Six service cables, each 10 mm thick, rise from the top of a low-voltage cabinet and must be carried under the ceiling of the switch room to the aisles in front of and behind the row. I need the tray for them.

Measured from the cabin's front wall face, the cables arrive at about 1700 mm. Some leave the tray toward the front at 880 mm, the others toward the back at 2680 mm. They come from the right-hand side, just under the ceiling, and are laid in after the cabin has been painted; nobody wants to thread them.

The ceiling is 2 mm steel sheet and is the only thing to hang from. The cabinets' lifting ears reach to 170 mm below it, and must stay clear.

The cables weigh about 0.15 kg per metre each. The room is dry and cooled. One per cabin, 150 a year.

So that cables can be laid in from the side, the tray hangs by one edge only. It is a single strip of 2 mm S235, laser-cut and folded three times, 1800 mm long to reach both aisles.

From the ceiling down, the section is:

- a 30 mm flange, turned away from the trough so that it can be welded to the ceiling; both are 2 mm sheet, which suits one weld setting;
- a 75 mm side;
- a floor 86 mm wide inside, where six 10 mm cables lie side by side with room to spare;
- a 25 mm lip that keeps them in.

Between lip and ceiling 50 mm stays open, on the side from which the cables come. Both ends are open too, so nothing has to be threaded. The floor hangs 95 mm above the cabinets' lifting ears.

With under 2 kg of cable on it, one supported edge is enough. It is painted together with the ceiling.

The part in build123d (millimetres):

```python
"""Cable tray. Hangs from the ceiling by one side, so that cables are laid in over the other."""

import math
from build123d import *

SHEET = 2
CABLE_TRAY_Y = (880, 2680)
CABLE_TRAY_W = 90
X, Y, Z = Vector(1, 0, 0), Vector(0, 1, 0), Vector(0, 0, 1)


def outline(points):
    """A closed sketch through (u, v) corners; (u, v, radius) is a rounded one."""
    spots, corners = [Vector(*p[:2]) for p in points], []
    for k, (point, at) in enumerate(zip(points, spots)):
        back, on = (spots[k - 1] - at).normalized(), (spots[(k + 1) % len(spots)] - at).normalized()
        radius, half = point[2] if len(point) > 2 else 0, math.radians(back.get_angle(on)) / 2
        reach = radius / math.tan(half)
        corners.append([at + back * reach, at + (back + on).normalized() * (radius / math.sin(half) - radius), at + on * reach] if radius else [at])
    sides = [Edge.make_line(a[-1], b[0]) for a, b in zip(corners[-1:] + corners, corners) if (b[0] - a[-1]).length > 1e-6]
    with BuildSketch() as sketch:
        make_face(sides + [Edge.make_three_point_arc(*corner) for corner in corners if len(corner) > 1])
    return sketch.sketch


def folded(points, t):
    """The section of a folded sheet: one face follows the points, the metal lies to their left. Inside radii are t, or a point's third number."""
    spots = [Vector(*p[:2]) for p in points]
    lefts = [Z.cross(b - a).normalized() for a, b in zip(spots, spots[1:])]
    near, far = [], []
    for point, at, a, b in zip(points, spots, lefts[:1] + lefts, lefts + lefts[-1:]):
        inside, turn = point[2] if len(point) > 2 else t, a.cross(b).Z
        radii = (0, 0) if abs(turn) < 1e-9 else (inside + t, inside) if turn > 0 else (inside, inside + t)
        other = at + (a + b) * (t / (1 + a.dot(b)))
        near.append((at.X, at.Y, radii[0]))
        far.append((other.X, other.Y, radii[1]))
    return outline(near + far[::-1])


def prism(sketch, axis, ends, mode=Mode.ADD):
    """Extrudes a sketch between two ends along X (drawn in y, z), Y (in x, z) or Z (in x, y)."""
    plane = Plane.YZ if axis == X else Plane.XZ if axis == Y else Plane.XY
    extrude(Pos(axis * ends[0]) * plane.location * sketch, ends[1] - ends[0], dir=axis, mode=mode)


with BuildPart() as piece:
    prism(folded([(-30, -SHEET), (0, -SHEET), (0, -75), (CABLE_TRAY_W, -75), (CABLE_TRAY_W, -50)], SHEET), Y, CABLE_TRAY_Y)

result = piece.part
```
